At each end of a cleaning robot's squeegee, something must meet walls and door frames before the rubber blade does, and roll along them without marking the paint.

- It turns on a fixed upright steel sleeve, 11.8 mm in diameter, 302 mm from the squeegee's middle.
- Below it lies a flat steel plate; above, a shoulder of the sleeve 26.5 mm over that plate, 22 mm in diameter.
- The blade's tip reaches 337 mm from the middle.
- Towards the middle, keep within 70 mm of the sleeve's axis.
- The squeegee swings away when struck; expect knocks of about 3 J at 1 m/s.
- It runs wet, with grit and detergent, and gets no grease.

Two per robot make 600 a year.

Acetal runs on steel without grease, takes up little water and is kind to paint. At 600 a year I turn it from bar rather than pay for a mould.

The diameter comes from the blade. Its tip lies 35 mm beyond the sleeve's axis; a roller of 88 mm reaches 44 mm and so meets the wall 9 mm earlier.

The rim is 24 mm high. Door trims stand upright, so it is the round of the 88 mm disc that rides over them; the 5 mm radii on the rim's top and bottom edges keep it from catching on level edges, such as the top of a skirting board. I leave the disc solid to take the knocks; that is still to be tested.

The bore is 12 mm, 0.2 mm over the sleeve. Underneath, a boss 24 mm across and 2 mm high carries the roller, so the wide face stays off the plate and grit can wash out. The total height of 26 mm leaves 0.5 mm of play under the shoulder.

CAD program (CadQuery, mm):

```python
"""Guard roller."""

import cadquery as cq

ROLLER_D = 88
ROLLER_H = 26
SLEEVE_D = 12

roller = (
    cq.Workplane("XY", origin=(0, 0, 2))
    .circle(ROLLER_D / 2)
    .extrude(ROLLER_H - 2)
    .edges("%CIRCLE")
    .fillet(5)
)
boss = cq.Workplane("XY").circle(12).extrude(ROLLER_H / 2)
bore = cq.Workplane("XY").circle(SLEEVE_D / 2).extrude(ROLLER_H)

result = roller.union(boss).cut(bore)
```
